- A quadcopter's rear bay holds its radio receiver and a capacitor. This deck closes it from above and ties the tops of four posts together.
- Post centres, from the front pair: ±12.5 mm across; the rear pair is 38 mm further aft at ±10 mm. M3 screws from above.
- Two battery leads, each 4.2 mm thick and side by side, rise steeply from the boards ahead and pass up through the deck between the posts, about 12 mm behind the front pair. From there they run aft, just over 1 mm above the deck's rear end, to the battery plug, which hangs on them. They must not chafe or short.
- Worst load: the loaded aircraft lifted by this deck alone, 30 N.
- Used outdoors, with some vibration.
- Light weight matters more than stiffness.
- One per aircraft, 3,000 a year.

Bare metal edges beside battery leads invite a short once the insulation wears. Phenolic laminate insulates and weighs about half as much as aluminium, so I take a 2 mm sheet and mill it to shape.

A long window tapers from 16 to 12 mm between the posts. Where the leads pass it is about 15 mm wide, against 8.6 mm for the pair, and its length lets them rise at a slant. Rounded corners keep cracks from starting there. The loose leads can rub on the edges of the window and of the rear end in vibration, and square edges would chafe them. So these edges have a 0.5 mm radius, above and below. It runs on round the whole outline, which has no sharp corner to end it.

What remains is a rail on each side, about 7.4 mm wide at mid-span. With 30 N shared by two rails over 38 mm, each bends by 15 x 38 / 4 = 143 N mm, or about 30 MPa with the edges rounded. The laminate bears over 100.

The outline follows the posts: wider in front, drawn in at the waist, and wider again round the rear pair.

The model, in build123d:

```python
"""Rear deck. y runs aft from a point 40 mm ahead of the front posts, x = 0 is midway between the posts, and z = 0 is the underside."""

import math
from build123d import *

THIN_T = 2
M3_HOLE = 3.2
REAR_POSTS = [(side * x, y) for x, y in ((12.5, 40), (10, 78)) for side in (1, -1)]
REAR_DECK = [(17, 35.5, 4), (16.5, 45, 10), (13, 69, 14), (15, 82.5, 4)]
REAR_WINDOW = [(8, 44, 2), (6, 74, 2)]
EDGE_R = 0.5  # on window and outline, above and below: the battery leads can rub there


def corner_arc(before, corner, after, radius):
    """Start, middle and end of the arc that rounds a corner."""
    a, b = (before - corner).normalized(), (after - corner).normalized()
    half = math.radians(a.get_angle(b)) / 2
    reach = radius / math.tan(half)
    return corner + a * reach, corner + (a + b).normalized() * (radius / math.sin(half) - radius), corner + b * reach


def rounded(corners):
    """A polygon of (x, y, radius) corners, each rounded to its own radius."""
    edges, ends = [], []
    for before, here, after in zip(corners[-1:] + corners[:-1], corners, corners[1:] + corners[:1]):
        start, middle, end = corner_arc(*(Vector(*p[:2]) for p in (before, here, after)), here[2])
        if here[2]:
            edges.append(Edge.make_three_point_arc(start, middle, end))
        ends.append((start, end))
    edges += [Edge.make_line(a[1], b[0]) for a, b in zip(ends, ends[1:] + ends[:1])]
    face = Face(Wire(edges))
    return face if face.normal_at().Z > 0 else -face


def both_sides(half):
    return half + [(-x, y, r) for x, y, r in reversed(half)]


with BuildPart() as part:
    extrude(rounded(both_sides(REAR_DECK)), THIN_T)
    extrude(rounded(both_sides(REAR_WINDOW)), THIN_T, mode=Mode.SUBTRACT)
    levels = part.edges().group_by(Axis.Z)
    fillet(levels[0] + levels[-1], EDGE_R)
    with Locations(*REAR_POSTS):
        Hole(M3_HOLE / 2)

result = part.part
```
